IEC 62115 says a child must not get at the battery without a tool. Design the cover for one AAA cell lying across a toy robot's head. Origin: middle of the cell's axis; x along it, y rear, z up.

The cell is up to 10.5 mm in diameter. Its contacts stand at x ±24.45 at most, and their solder tags run rearward there, inside of which x ±24.1 is free; they reach up to z 3.1. The head's floor is at z −5.0, and a hinged lid shuts down to z 6.8. A screw boss with a 1.7 mm pilot for an ST2.2 screw ends at z 3.2, y −10.0. The screw has a plain waist under its head, 1.6 mm in diameter and 1.8 mm long. Two kerbs on the floor, 2.5 mm high, stand at y 6.65, from x ±10 to ±16. The neck, 7.0 mm wide, swings in from the rear and needs room up to z −2.

The screw must stay with the cover when it is undone. 200,000 a year.

Height decides this part. From the top of the largest cell to the lid there is 6.8 − 5.25 = 1.55 mm. A 1.2 mm roof leaves 0.1 mm over the cell and 0.25 under the lid. ABS moulds well at that wall and takes a child's prying.

The cover is a hood 49.8 mm long, so that it also hides the contacts. Its legs reach down to 0.1 mm above the floor but are only 47.2 mm long, which lets the solder tags pass outside them. Above z 3.2 the hood has its full length again.

One screw is enough. It holds a lug at the front, and if someone lifts the rear, the rear leg jams against the two kerbs. The lug's hole is 2.0 mm for a 2.2 mm thread: the screw is driven through once, and then its waist turns free in the 1.4 mm lug and its thread can't fall back out.

A notch 7.8 mm wide in the rear leg, up to z −1.5, lets the neck in. The hood is open at both ends and below, so it draws straight from the mould.

The part in build123d (millimetres):

```python
"""Cell cover. A hood over the cell and its contacts (IEC 62115: it needs a tool). The screw holds its front; its rear leg jams against the kerbs if it is prised.
Drawn where it sits in the robot: the origin is on the wheels' axle, and the middle of the cell's axis lies at y -7.6, z 76.0."""

import math
from build123d import *

DRAFT = 0.6
WALL = 1.5
RIB = 1.2
FLOOR_Z = 69.5
HEAD_FLOOR = FLOOR_Z + WALL
CELL = (-7.6, 76.0)
DOOR_X, DOOR_LEG_X, DOOR_HALF, DOOR_ROOF, DOOR_R, DOOR_NOTCH = 24.9, 23.6, 5.4, 81.35, 2.0, (3.9, 74.5)  # the cell cover, inside
DOOR_SCREW = (0.0, -17.6)
DOOR_LUG_Z = 79.2
DOOR_LUG = 5.6
DOOR_LUG_THICK = 1.4
SCREW_HOLE = 2.0


def drafted(sketch, start, end, angle=DRAFT):
    """The sketch raised from one height to another: true to size at start, its sides leaning in toward end."""
    solids = []
    for face in sketch.faces():
        prism = Solid.extrude(Pos(Z=start) * face, (0, 0, end - start))
        sides = [f for f in prism.faces() if abs(f.normal_at().Z) < 0.5]
        solids.append(prism.draft(sides, Plane((0, 0, start), z_dir=(0, 0, end - start)), angle) if angle else prism)
    return Compound(solids)


def raised(sketch, start, end):
    return drafted(sketch, start, end, 0)


def across(sketch, start, end):
    """A side view (y, z), drawn out along x."""
    return Plane.YZ.location * raised(sketch, start, end)


def outline(*points):
    with BuildSketch() as s:
        with BuildLine():
            Polyline(*points, close=True)
        make_face()
    return s.sketch


def panel(u0, u1, v0, v1):
    with BuildSketch() as s:
        with Locations(((u0 + u1) / 2, (v0 + v1) / 2)):
            Rectangle(abs(u1 - u0), abs(v1 - v0))
    return s.sketch


def bar(a, b, width):
    with BuildSketch() as s:
        SlotCenterPoint(((a[0] + b[0]) / 2, (a[1] + b[1]) / 2), b, width)
    return s.sketch


def turned(*points, start=0, sweep=360):
    """The profile (r, z) revolved about z."""
    with BuildPart() as p:
        with BuildSketch(Plane.XZ.rotated((0, 0, start))):
            add(outline(*points))
        revolve(axis=Axis.Z, revolution_arc=sweep)
    return p.part


def bore(d, mouth, end, lead=0.15, through=False):
    """A hole along z, with a lead-in at its mouth (and at its end, if it goes through)."""
    step = math.copysign(lead, end - mouth)
    far = [(d / 2, end - step), (d / 2 + lead, end)] if through else [(d / 2, end)]
    return turned((0, mouth), (d / 2 + lead, mouth), (d / 2, mouth + step), *far, (0, end))


def door_arch(grow):
    """The room under the cell cover's roof, seen from the side; grown by its wall, the outside."""
    with BuildSketch() as s:
        add(panel(CELL[0] - DOOR_HALF - grow, CELL[0] + DOOR_HALF + grow, DOOR_LUG_Z, DOOR_ROOF + grow))
        fillet(s.vertices().group_by(Axis.Y)[-1], DOOR_R + grow)
    return s.sketch


y, (notch_x, notch_z) = CELL[0], DOOR_NOTCH
with BuildPart() as p:
    add(across(door_arch(RIB), -DOOR_X, DOOR_X))
    add(drafted(bar(DOOR_SCREW, (0, y - DOOR_HALF), DOOR_LUG), DOOR_LUG_Z, DOOR_LUG_Z + DOOR_LUG_THICK))
    add(across(door_arch(0), -DOOR_X, DOOR_X), mode=Mode.SUBTRACT)
    for way in (-1, 1):
        add(drafted(panel(-DOOR_LEG_X, DOOR_LEG_X, y + way * DOOR_HALF, y + way * (DOOR_HALF + RIB)), DOOR_LUG_Z, HEAD_FLOOR + 0.1))
    add(drafted(panel(-notch_x, notch_x, y, 0), HEAD_FLOOR, notch_z), mode=Mode.SUBTRACT)  # for the neck, when the head nods
    with Locations(DOOR_SCREW):
        add(bore(SCREW_HOLE, DOOR_LUG_Z + DOOR_LUG_THICK, DOOR_LUG_Z), mode=Mode.SUBTRACT)

result = p.part
```
